A rubber flap hangs over the exhaust slot of a vacuum pump and swings open in the gas. Its upper edge must be held down evenly along its whole length.

- Datum: the middle one of three studs in a level row, 17 mm apart. The studs are 2 mm thick with heads 3.5 mm across.
- Flap: 49 mm wide and 1.5 mm thick. Its top edge is 5.5 mm above the studs.
- The slot's upper edge is 9.5 mm below the studs. The flap must lie on metal for at least 3 mm above the slot and bend freely from there down.
- Flap and part share a recess 50 mm wide and 3 mm deep, with 3 mm corners; its top edge is 6 mm above the studs. Only the stud heads may stand out of it.
- Warm exhaust gas with moisture and traces of oil.
- 1,500 a year.

Three stud heads alone would hold the rubber at three points and let it lift between them. A stiff strip spreads their grip over the full 49 mm.

It is 11 mm high with the holes on its centre line, so it presses equally above and below the studs. Its lower edge is the line on which the flap bends. That edge lies 4 mm above the slot, and the flap still has metal under it there.

At 1 mm thick, strip and flap together fill 2.5 of the recess's 3 mm. The ends and the top edge clear the recess by 0.5 mm, and the 3 mm corners match it. The holes are 2.2 mm for 2 mm studs, so three in a row go on without forcing.

The strip is stainless 304, since the exhaust gas is moist. It is laser cut from sheet and needs no tool of its own. Tumbling takes off the burrs, which would otherwise cut into the rubber where it bends.

CAD program (OpenSCAD, mm):

```openscad
// Flap strip.

$fn = 96;

WINDOW_R = 3;
FLAP = [49, 27];
STRIP_H = 11;
STRIP_T = 1;
STUD_HOLES = [-17, 0, 17];
HOLE_D = 2.2;
eps = 0.01;

// A centred rectangle with rounded corners.
module rounded_rectangle(size, r) {
    offset(r = r)
        square([size[0] - 2 * r, size[1] - 2 * r], center = true);
}

difference() {
    linear_extrude(height = STRIP_T)
        rounded_rectangle([FLAP[0], STRIP_H], WINDOW_R);

    for (x = STUD_HOLES)
        translate([x, 0, -eps])
            cylinder(d = HOLE_D, h = STRIP_T + 2 * eps);
}
```
